Under each motor of a spraying drone, a cover closes the electronics housing and carries the nozzle. Take the crossing of rotor and arm axes as datum, x outboard, z up. The housing's rim lies at z = 0, from x = −64 to 72 and 120 mm wide, with M3 threads at (±20, ±44); inboard, a 43 mm wide tube socket runs to x = −150 and a 32 mm arm tube continues. The nozzle stalk hangs in line with the rotor axis, which leans 3 degrees inboard, on two screws 30 mm apart across the arm, with a 42 g valve about 100 mm down. Its hose elbow stands 20 mm high inside, and the valve's lead comes in through a grommet in an 8 mm hole 19 mm inboard of the axis, at y = 14. An 8 mm hose and a lamp's 6 mm stud enter at the inboard end, and front pods carry an antenna with an M6 stud 35 mm outboard of the rotor axis. It is hosed down; make 32,000 a year.

Glass-filled nylon, PA6-GF30, holds the stalk's screws and stands up to fertiliser, and a moulded tub with 2 mm walls takes in the housing and the arm's socket in one piece. The floor lies 38 mm below the datum and leans 3 degrees, so the stalk's flange sits flat and the nozzle hangs parallel to the rotor.

Four wells, 7 mm wide with 2.5 mm floors, let short M3 screws reach the rim from below. Two bosses inside take the stalk's tapping screws. The tub opens straight upwards in the mould. The two holes in its end would need slides, and the stalk's two pilots must follow the leaning screws, so these are drilled in a jig, as is the antenna's hole, which only front pods need. The elbow's opening, the valve lead's hole and the drain need no drilling: 3 degrees shift a hole by only 0.1 mm through a 2 mm floor, so upright pins in the mould can form them. The model still has all three among the drilled holes. A 4 mm drain sits 50 mm inboard of the rotor axis, near the low end of the floor.

The antenna's 6.4 mm hole is left undrilled on rear pods. Open there, it would lie straight below the speed controller's 52 V motor joints, and a hose played from below could wet them; the drain lets the pod breathe. The program builds the rear pods' cover; with FRONT_POD set to True it builds the front pods', which has the hole.

The part in build123d (millimetres):

```python
"""Pod cover."""

import math
from collections import namedtuple
from functools import cache
from build123d import *

Hole = namedtuple("Hole", "at along d depth tap ream pitch pointed", defaults=(0, False, None, False))
UP, DOWN = (0, 0, 1), (0, 0, -1)
SIDES = (1, -1)
DRAFT = 1.0
WALL = 2.0  # covers and housings
M3_CLEAR = 3.4
PILOT = 2.3  # for 2.9 mm thread-forming screws
ROTOR_LEAN = 3
TUBE_D = 32
HOSE_D, HOSE_Y, HOSE_Z = 8, 9, -23
POD_HALF = [(72, 60, 52), (-64, 60, 57)]
POD_GATE = (6.5, 60, 0)
POD_POSTS = [(x, y) for x in (-20, 20) for y in (-44, 44)]
BOWL_LEVELS = [(-8, [(71.7, 57, 48), (-63.6, 57, 54)]), (-25, [(70, 43, 36), (-62, 43, 40)])]
BOWL_FLOOR, BOWL_FLOOR_HALF = -38, [(50, 28, 22), (-58, 28, 22)]
TAIL_END, TAIL_HALF, TAIL_FLOOR = -154, 21.5, -37.5
LAMP_Z, LAMP_STUD_D = -31, 6
VALVE_PORT = (-19, 14)
POD_DRAIN, POD_DRAIN_D = (-50, -6), 4
FRONT_POD = False  # True for the front pods' cover, which carries an antenna
ANTENNA_X = 35
ANTENNA_STUD = 6
STALK_SCREW_Y = 15
WELL_D, WELL_FLOOR = 7, 2.5
LEAD_PORT_D = 8


def tan(degrees):
    return math.tan(math.radians(degrees))


def spot(place, x=0, y=0, z=0):
    """A point of a place, in the frame that the place stands in."""
    return tuple((place * Pos(x, y, z)).position)


def way(place, x=0, y=0, z=0):
    return tuple(Vector(spot(place, x, y, z)) - place.position)


LEAN = Rot(0, -ROTOR_LEAN, 0)


def both(half):
    return half + [(x, -y, r) for x, y, r in reversed(half)]


def outline(corners, inset=0, z=0, at=Location()):
    """The sketch of an outline, drawn in by inset, at height z of a place."""
    points, arcs = [Vector(x, y, z) for x, y, _ in corners], []
    for k, (point, (_, _, radius)) in enumerate(zip(points, corners)):
        before, after = (point - points[k - 1]).normalized(), (points[(k + 1) % len(points)] - point).normalized()
        turn = math.atan2(before.cross(after).Z, before.dot(after))
        inward = Vector(UP).cross(before + after).normalized()
        point = point + inward * (inset / math.cos(turn / 2))
        radius = max(radius - math.copysign(1, turn) * inset, 0.3) if radius else 0
        reach = radius * abs(math.tan(turn / 2))
        arcs.append((point - before * reach, point + inward * math.copysign(radius / math.cos(turn / 2) - radius, turn), point + after * reach))
    edges = []
    for k, arc in enumerate(arcs):
        edges += [Edge.make_line(arcs[k - 1][2], arc[0])] + ([Edge.make_three_point_arc(*arc)] if corners[k][2] else [])
    return Face(Wire(edges)).moved(at)


def lofted(corners, levels, at=Location(), mode=Mode.ADD):
    """An outline carried through levels (z, inset)."""
    loft([outline(corners, inset, z, at) for z, inset in levels], ruled=True, mode=mode)


def block(xs, ys, zs, at=Location(), mode=Mode.ADD):
    with Locations(at * Pos(sum(xs) / 2, sum(ys) / 2, sum(zs) / 2)):
        Box(*(abs(b - a) for a, b in (xs, ys, zs)), mode=mode)


def turned(profile, at=(0, 0, 0), along=UP, mode=Mode.ADD):
    plane = Plane(at, z_dir=along)
    sketch = Face(Wire.make_polygon([plane.from_local_coords((r, 0, z)) for r, z in profile]))
    return revolve(sketch, Axis(at, along), mode=mode)


def boss(at, along, d, length, draft=DRAFT, mode=Mode.ADD):
    turned([(0, 0), (d / 2, 0), (d / 2 - length * tan(draft), length), (0, length)], at, along, mode)


def bore(at, along, d, depth, draft=0):
    boss(at, along, d, depth, draft, Mode.SUBTRACT)


def tap_drill(hole):
    return round(hole.d - (hole.pitch or {3: 0.5, 4: 0.7, 5: 0.8, 6: 1.0}[hole.d]), 2)


def drilled(holes):
    cuts = []
    for hole in holes:
        profile = [(hole.d / 2, hole.depth)]
        if hole.tap:
            core = tap_drill(hole) / 2
            profile = [(hole.d / 2, hole.tap), (core, hole.tap), (core, hole.depth - 0.6 * core)]
        cuts.append(turned([(0, 0), (hole.d / 2, 0), *profile, (0, hole.depth + 0.3 * hole.d * hole.pointed)], hole.at, hole.along, Mode.PRIVATE))
    add(cuts, mode=Mode.SUBTRACT)


def gate_land(at, width, height, heading=0):
    """The flat that is left where the gate is trimmed."""
    block((-1.5, 0), (-width / 2, width / 2), (0, height), Pos(at) * Rot(0, 0, heading))


def hollowed(outer, room, wells, rim, along, height):
    """A cover: its outer body less its room, with a screw well running from the rim, along the given direction, at each place."""
    with BuildPart() as inside:
        add(room)
        for x, y in wells:
            boss((x, y, rim), along, WELL_D + 2 * WALL, height, -DRAFT, Mode.SUBTRACT)
    add(outer)
    add(inside.part, mode=Mode.SUBTRACT)
    for x, y in wells:
        bore((x, y, rim + along[2] * WELL_FLOOR), along, WELL_D, height, -DRAFT)
        bore((x, y, rim), along, M3_CLEAR, WELL_FLOOR)


@cache
def tub(wall):
    """The pod cover's outer body, or with a wall its room."""
    rim = 1 if wall else 0
    with BuildPart() as body:
        loft([outline(both(POD_HALF), wall - 0.3 * rim, rim), *[outline(both(half), 1.15 * wall, z + wall / 4) for z, half in BOWL_LEVELS],
              outline(both(BOWL_FLOOR_HALF), wall / 2, BOWL_FLOOR + wall, LEAN)], ruled=True)
        lofted(both([(-30, TAIL_HALF, 4), (TAIL_END, TAIL_HALF, 4)]), [(rim, wall), (TAIL_FLOOR + 2 + wall / 2, wall + 1.2), (TAIL_FLOOR + wall, wall / 2 + 3.2)])
    return body.part


POD_COVER_HOLES = [
    Hole(spot(LEAN, z=BOWL_FLOOR), way(LEAN, z=1), 18, 9),
    *([Hole(spot(LEAN, ANTENNA_X, 0, BOWL_FLOOR), way(LEAN, z=1), ANTENNA_STUD + 0.4, 6)] if FRONT_POD else []),  # open on a rear pod, it would let a hose wet the 52 V joints
    Hole(spot(LEAN, *POD_DRAIN, BOWL_FLOOR), way(LEAN, z=1), POD_DRAIN_D, 6),
    *[Hole(spot(LEAN, 0, s * STALK_SCREW_Y, BOWL_FLOOR), way(LEAN, z=1), PILOT, 12) for s in SIDES],
    Hole(spot(LEAN, *VALVE_PORT, BOWL_FLOOR), way(LEAN, z=1), LEAD_PORT_D, 6),
    Hole((TAIL_END, HOSE_Y, HOSE_Z), (1, 0, 0), HOSE_D + 1, 7),
    Hole((TAIL_END, -3, LAMP_Z), (1, 0, 0), LAMP_STUD_D, 6)]


@cache
def pod_cover_moulding():
    with BuildPart() as cover:
        hollowed(tub(0), tub(WALL), POD_POSTS, 0, DOWN, 40)
        for s in SIDES:
            boss(spot(LEAN, 0, s * STALK_SCREW_Y, BOWL_FLOOR + 1), UP, 6.4, 7, 2)
        bore((TAIL_END - 1, 0, 0), (1, 0, 0), TUBE_D + 0.6, 6)
        gate_land(POD_GATE, 5, -1.2, 90)
    return cover.part


with BuildPart() as cover:
    add(pod_cover_moulding())
    drilled(POD_COVER_HOLES)

result = cover.part
```
